Five fan modules slide into an 84 mm deep cage behind a server, and this piece closes the cage's top and upper sides and holds the rear end of the server's hood. From the server's rear face, the centre line and the underside: module tops are at 120.8 and their outer sides at ±211.1; four dividers end at 121.3, with rivet holes 9, 26 and 77 mm back at 120.5, 35.5, -49.5 and -134.5; the cage floor's side walls bear at ±212.8 and need M3 threads 24 and 64 mm back at height 30. Slots in the modules' side walls, at heights 24.5 to 35.5 and open towards the server, pass these threads and their screws, and the modules leave room for the divider rivets' tails. The hood, 444 mm wide, stands on the rear face with M3 threads at 0 and ±200, height 131.5, for bought captive screws in 5.6 mm holes, cable ducts reach 12 mm back beyond ±219 at heights 81 to 105, slide rails keep everything below height 47 within ±215, the rack opening is ±225, and we build 1,000 a year.

The rails and the hood set the section. Below 47 mm the sides must stay narrow, and above it they should cover the hood's width. So each side steps out at 47 mm, from a leg inside the cage floor's wall to 444 mm overall. It is one sheet of 1.21 mm galvanised steel, punched and bent.

The outer modules end at 211 mm and the roof at 222 mm. Flanges at the rear edge turn inwards to 212 mm and close that gap, so that air doesn't slip past the fans.

At the front edge a flange turns up to 139 mm, and the hood's captive screws press into it. The lower legs have drawn collars with M3 threads, so the side screws need no nuts. The twelve divider rivets are countersunk and leave the top flat. Notches at the front clear the ends of the cable ducts.

CAD program (FreeCAD, mm):

```python
"""Cage roof."""

import math

import FreeCAD as App
import Part
from FreeCAD import Vector

T = 1.21
RELIEF = 2
M3 = 3
COLLAR_H = 1
RIVET_HOLE, SINK_D, SINK_CONE = 3.1, 5.4, 120
HALF = 215
INSIDE = HALF - T
DUCT_Z = 93
CAGE_X = -84
CAGE_TOP = 122.5
CAGE_Y = 222
CAGE_STEP = 47
BAY_PITCH = 85
BAY_Y = [BAY_PITCH * (2 - i) for i in range(5)]
DIVIDER_Y = [y - BAY_PITCH / 2 for y in BAY_Y[:-1]]
DIVIDER_RIVET_X = (-77, -26, -9)
CAGE_SCREW_X, CAGE_SCREW_Z = (-64, -24), 30
CAGE_BOSS = dict(l=33, w=8.5, h=1)
THUMB_Y, THUMB_Z = (-200, 0, 200), 131.5

ROOF_LEG_Y = INSIDE - CAGE_BOSS["h"] - T
ROOF_COLLARS = [(x, CAGE_SCREW_Z) for x in CAGE_SCREW_X]
ROOF_RIVETS = [(x, y - 7) for x in DIVIDER_RIVET_X for y in DIVIDER_Y]


def block(x0, x1, y0, y1, z0, z1):
    return Part.makeBox(x1 - x0, y1 - y0, z1 - z0, Vector(x0, y0, z0))


def section(corners):
    """Face through (point, bend radius) corners; bends are right angles, the last corner is sharp."""
    edges = []
    last = corners[-1][0]
    for i, (p, r) in enumerate(corners):
        if r == 0:
            edges.append(Part.LineSegment(last, p).toShape())
            last = p
            continue
        before = corners[i - 1][0]
        after = corners[(i + 1) % len(corners)][0]
        a = p + (before - p).normalize() * r
        b = p + (after - p).normalize() * r
        centre = a + b - p
        middle = centre + (p - centre).normalize() * r
        edges.append(Part.LineSegment(last, a).toShape())
        edges.append(Part.Arc(a, middle, b).toShape())
        last = b
    return Part.Face(Part.Wire(edges))


leg = ROOF_LEG_Y + T

# Bent sheet, half of the section; the inside radius of each bend is one thickness
roof = section([
    (Vector(CAGE_X, leg, 23), 0),
    (Vector(CAGE_X, leg, CAGE_STEP), T),
    (Vector(CAGE_X, CAGE_Y, CAGE_STEP), 2 * T),
    (Vector(CAGE_X, CAGE_Y, CAGE_TOP), 2 * T),
    (Vector(CAGE_X, 0, CAGE_TOP), 0),
    (Vector(CAGE_X, 0, CAGE_TOP - T), 0),
    (Vector(CAGE_X, CAGE_Y - T, CAGE_TOP - T), T),
    (Vector(CAGE_X, CAGE_Y - T, CAGE_STEP + T), T),
    (Vector(CAGE_X, leg - T, CAGE_STEP + T), 2 * T),
    (Vector(CAGE_X, leg - T, 23), 0),
]).extrude(Vector(-CAGE_X, 0, 0))

# Return at the end of the side wall
side_return = section([
    (Vector(CAGE_X + 3.5, CAGE_Y, 52), 0),
    (Vector(CAGE_X, CAGE_Y, 52), 2 * T),
    (Vector(CAGE_X, 212, 52), 0),
    (Vector(CAGE_X + T, 212, 52), 0),
    (Vector(CAGE_X + T, CAGE_Y - T, 52), T),
    (Vector(CAGE_X + 3.5, CAGE_Y - T, 52), 0),
]).extrude(Vector(0, 0, 117.5 - 52))
roof = roof.cut(block(CAGE_X, CAGE_X + 3.5, CAGE_Y - 3, CAGE_Y, 50, CAGE_TOP))
roof = roof.fuse(side_return).removeSplitter()
roof = roof.cut(block(-13, 0, 219, CAGE_Y, DUCT_Z - 14, DUCT_Z + 15))
roof = roof.cut(block(-13, 0, 210, 217, 23, CAGE_STEP + T))

# Drawn collars, tapped M3: four turns of thread, which strip above the screw's breaking load
for x, z in ROOF_COLLARS:
    roof = roof.fuse(
        Part.makeCylinder((M3 + T) / 2, COLLAR_H, Vector(x, ROOF_LEG_Y, z), Vector(0, -1, 0))
    )
for x, z in ROOF_COLLARS:
    roof = roof.cut(
        Part.makeCylinder(M3 / 2, 4 * T, Vector(x, ROOF_LEG_Y + 2 * T, z), Vector(0, -1, 0))
    )

roof = roof.fuse(roof.mirror(Vector(0, 0, 0), Vector(0, 1, 0))).removeSplitter()

# Thumbscrew flange, between two relief slots
flange = section([
    (Vector(-3.5, 216, CAGE_TOP - T), 0),
    (Vector(0, 216, CAGE_TOP - T), 2 * T),
    (Vector(0, 216, THUMB_Z + 7.5), 0),
    (Vector(-T, 216, THUMB_Z + 7.5), 0),
    (Vector(-T, 216, CAGE_TOP), T),
    (Vector(-3.5, 216, CAGE_TOP), 0),
]).extrude(Vector(0, -432, 0))
top_corners = [
    e for e in flange.Edges
    if e.BoundBox.ZMin > THUMB_Z + 7 and e.BoundBox.YLength < 1
]
flange = flange.makeFillet(4, top_corners)
thumb_holes = [
    Part.makeCylinder(5.6 / 2, 4 * T, Vector(-2 * T, y, THUMB_Z), Vector(1, 0, 0))
    for y in THUMB_Y
]
roof = roof.cut(block(-3.5, 0, -216 - RELIEF, 216 + RELIEF, CAGE_TOP - T, CAGE_TOP))
roof = roof.fuse(flange).removeSplitter()
roof = roof.cut(thumb_holes)

# Countersunk rivet holes
sink_h = SINK_D / 2 / math.tan(math.radians(SINK_CONE / 2))
down = Vector(0, 0, -1)
for x, y in ROOF_RIVETS:
    top = Vector(x, y, CAGE_TOP)
    drill = Part.makeCylinder(RIVET_HOLE / 2, 2 * T, top, down)
    sink = Part.makeCone(SINK_D / 2, 0, sink_h, top, down)
    roof = roof.cut(drill.fuse(sink))

result = roof.removeSplitter()
Part.show(result)
```
